- Two of these carry a round underwater camera beside a flat tilting plate; 24 a year.
- Datum: the camera's axis, and the line of this saddle's screws across it.
- Camera: hard-anodised tube, 112 mm diameter, its axis 65 mm from the plate.
- Plate: aluminium, 10 mm thick and 68 mm wide, with two M5 threads 24 mm to each side of the axis.
- Screws: M5 × 16 with cap heads, on small washers 9 mm across and 1 mm thick.
- Between the two saddles the tilt shaft's end washer stands on the plate, 26 mm across and 5 mm high. Its middle lies under the camera's axis, 23 mm from the screw line on the side away from the band.
- A steel band, 12 × 0.7 mm, goes round camera and saddle and passes between saddle and plate. Its middle is 15 mm from the screw line.
- Worst load: the vehicle nosing into the work at full thrust with the camera looking down. It puts 1,270 N across the camera, midway between the two saddles.
- Sea water to 1,000 m. The tube's coat must not be scratched.

Acetal is kind to the anodised tube and takes up little water. The saddle is milled from plate: a block 68 mm wide and 33 mm long with a 112 mm seat, 9 mm thick under the camera's middle.

A sideways push of 635 N tries to roll the camera over the seat's edge, which lies 30 mm out and 47 mm below the axis. The band must hold 635 × 47 / 30 = 1.0 kN. Its sides lean out by 23°, so this takes about 540 N in each. The screw on the lifting side sees 635 × 65 / 58 = 710 N.

The screw heads lie in 10 mm counterbores, with 6 mm of acetal under their washers. This keeps the heads about half a millimetre clear of the tube.

The band runs in a groove 13 mm wide and 1.2 mm deep under the foot. Being deeper than the band, it lets the saddle sit flat on the plate while the band is still free to tighten.

The face toward the tilt shaft's washer lies 9 mm from the screw line, and the washer's rim 23 - 13 = 10 mm. With the face at 10 mm too, the two would touch, with nothing left for tolerances. The saddle can shift 0.25 mm on its screws, and the tolerances of face, threads and washer add up to about 0.5 mm; the gap of 1 mm covers both.

The part in CadQuery (millimetres):

```python
"""Main saddle."""

import math
import cadquery as cq

SIDES = (-1, 1)
CLEAR = {3: 3.4, 4: 4.5, 5: 5.5, 6: 6.6, 8: 9, 10: 11, 12: 13, 20: 21}
BAND_GROOVE = (13, 1.2)
SADDLE_Z, SADDLE_BAND = (-9, 24), 15  # faces and band, from the line of its screws; the near face clears the tilt shaft's washer by 1
CAMERA_SADDLE = (34, 24, 5)
CAMERA_GRIP = 6
CAMERA_LIFT = 9
MAIN_CAMERA = (112, 88, 140, 92, 106, 124, 0)


def slab(x0, x1, y0, y1, z0, z1):
    return cq.Workplane("XY", origin=(x0, y0, z0)).box(x1 - x0, y1 - y0, z1 - z0, centered=False)


d = MAIN_CAMERA[0]
lift = CAMERA_LIFT
grip = CAMERA_GRIP
kind = CAMERA_SADDLE

half, off, screw = kind
foot = -d / 2 - lift
camera = cq.Workplane("XY", origin=(0, 0, SADDLE_Z[0])).circle(d / 2).extrude(SADDLE_Z[1] - SADDLE_Z[0])
block = (
    slab(-half, half, foot, -round(math.sqrt(d * d / 4 - (half - 3) ** 2)), *SADDLE_Z)
    .cut(camera)
    .cut(slab(-half, half, foot, foot + BAND_GROOVE[1], SADDLE_BAND - BAND_GROOVE[0] / 2, SADDLE_BAND + BAND_GROOVE[0] / 2))
    .copyWorkplane(cq.Workplane("ZX"))
    .pushPoints([(0, s * off) for s in SIDES])
    .cboreHole(CLEAR[screw], 2 * screw, -foot - grip, d + lift)
)

result = block
```
